- Neighbours, from the wrist joint's axis: a bearing whose outer ring is 32 mm across and stands 0.1 mm proud of a nylon face; four pilot holes, 6 mm deep, for 2.2 mm tapping screws, evenly spaced on a 37 mm circle in that face; and a stop lug on the same face, midway between two of the holes, 30° wide, from 16.5 to 20.5 mm radius.
- Job: keep the outer ring down in its seat.
- Load: the hand tips the joint with 3.4 N m, which can lift one side of the ring with about 110 N.
- Room: a turning part leaves a ring-shaped space from 13.5 to 20.9 mm radius and 3.2 mm deep from the ring's face. Screw heads, 1.8 mm high, must fit in it too.
- The bearing's inner ring, 27.3 mm across, must turn freely.
- 300 a year.

Depth decides this piece. Of 3.2 mm, the screw heads take 1.8 mm. A 1 mm sheet leaves 0.4 mm of running room.

The keeper is a flat ring from 15 to 20.5 mm radius. It overlaps the outer ring by 1 mm and stays 1.3 mm outside the inner one. The stop lug stands in its way, so the ring is open over 34°, which leaves 2° on each side of the lug.

Because the bearing stands 0.1 mm proud, the keeper meets the bearing before the nylon face. The four screws sit 2.5 mm outside the bearing, so as they tighten, the keeper tilts until its rim rests on the nylon, 2 mm beyond them. The bearing then gets 2 / 4.5, or about 44%, of their pull. By the same lever, a lift of 110 N right beside one screw pulls on it with up to 110 × 4.5 / 2 = 250 N. A 6.5 mm screw reaches 5.4 mm into the nylon, and its point takes 2 mm of that. Over the other 3.4 mm of thread the pull is 250 / (π × 2.2 × 3.4) = 11 N/mm² of shear, which the nylon bears.

5052-H32 sheet is stiff enough at 1 mm, where nylon would bow between screws. Laser cutting gives the whole shape in one pass, and tumbling takes off the burr that could mark the bearing.

The part in OpenSCAD (millimetres):

```openscad
// Roll keeper. Clamps the outer ring of the roll bearing; the stop lug stands in its gap

$fn = 96;

CLEAR = 2.4;
KEEPER_RADII = [15, 20.5];
KEEPER_T = 1;
KEEPER_ARC = 326;
KEEPER_PCD = 37;
eps = 0.01;

// An outline of (radius, z) turned about z as a sector.
module sector(radii, zs, middle, angle) {
    rotate([0, 0, middle - angle / 2])
        rotate_extrude(angle = angle)
            translate([radii[0], zs[0]])
                square([radii[1] - radii[0], zs[1] - zs[0]]);
}

module keeper_screws() {
    for (k = [0:3])
        rotate([0, 0, 45 + 90 * k])
            translate([KEEPER_PCD / 2, 0, 0])
                children();
}

difference() {
    sector(KEEPER_RADII, [0, KEEPER_T], -90, KEEPER_ARC);
    keeper_screws()
        translate([0, 0, -eps])
            cylinder(d = CLEAR, h = KEEPER_T + 2 * eps);
}
```
